A 5.8 kg battery in a mower's tail has to stay put on 50 degree slopes and over 2 g bumps. Its case is 181 mm wide, 77 mm long and 167 mm high, has 2 mm chamfers round its top, may be 1 mm oversize, and rests on a soft pad, 6 mm thick when free, which holds it 4 mm above the floor when held down. Two M6 bolts stand 108.25 mm left and right of the battery's middle, on spacers 20 mm high. On top, terminals 14 mm across sit 76 mm to each side and 26 mm ahead of the middle, and the holder must not touch them. Each machine has two batteries, which makes 1,600 holders a year.

The forces are small: a 2 g bump pulls with 5.8 x 9.81 x 2 = 114 N. What matters is holding the case in all directions with one piece and keeping clear of the terminals.

I laser-cut a cross from 2 mm S235 and fold it. The long limb goes over the battery and ends in two feet on the spacers. It is 25 mm wide, so its edge stays 6.5 mm from the terminals. Two short ears, 40 mm wide, fold down 20 mm over the front and rear faces and stop the battery's top from sliding lengthwise; its base is held that way only by the grip of the squeezed pad.

All four sides leave 0.75 mm of play, enough for a case 1 mm oversize. The top's underside is at 171 mm, which presses the battery onto its pad. Folding needs no special tool at this volume. Zinc plating protects the strap.

CAD program (CadQuery, mm):

```python
"""Battery strap. Origin on the floor of the tail box"""

import cadquery as cq

CLEAR = {3: 3.4, 4: 4.5, 5: 5.5, 6: 6.6, 8: 9, 10: 11, 12: 13}  # clearance holes by thread
COVER_T = 2
BATTERY = (181, 77, 167)
BATTERY_PLAY = 0.75
PAD_SQUEEZED = 4
STRAP_W, STRAP_FOOT, STRAP_GAP = 25, 26, 20  # its feet stand on spacers
STRAP_HOLE = BATTERY[0] / 2 + BATTERY_PLAY + COVER_T + 15

half, ear = (size / 2 + BATTERY_PLAY + COVER_T for size in BATTERY[:2])
top, t = PAD_SQUEEZED + BATTERY[2] + COVER_T, COVER_T
foot = STRAP_GAP + t

strap = (
    cq.Workplane("XZ")
    .moveTo(0, top)
    .lineTo(half - 2 * t, top)
    .tangentArcPoint((2 * t, -2 * t))
    .lineTo(half, foot + t)
    .tangentArcPoint((t, -t))
    .lineTo(half + STRAP_FOOT, foot)
    .lineTo(half + STRAP_FOOT, STRAP_GAP)
    .lineTo(half + t, STRAP_GAP)
    .tangentArcPoint((-2 * t, 2 * t))
    .lineTo(half - t, top - 2 * t)
    .tangentArcPoint((-t, t))
    .lineTo(0, top - t)
    .close()
    .extrude(STRAP_W / 2, both=True)
    .mirror("YZ", union=True)
)

# two ears hold the battery's top fore and aft
ears = (
    cq.Workplane("YZ")
    .moveTo(0, top)
    .lineTo(ear - 2 * t, top)
    .tangentArcPoint((2 * t, -2 * t))
    .lineTo(ear, top - 22)
    .lineTo(ear - t, top - 22)
    .lineTo(ear - t, top - 2 * t)
    .tangentArcPoint((-t, t))
    .lineTo(0, top - t)
    .close()
    .extrude(20, both=True)
    .mirror("XZ", union=True)
)

holes = (
    cq.Workplane("XY")
    .pushPoints([(-STRAP_HOLE, 0), (STRAP_HOLE, 0)])
    .circle(CLEAR[6] / 2)
    .extrude(foot)
)

result = strap.union(ears).cut(holes)
```
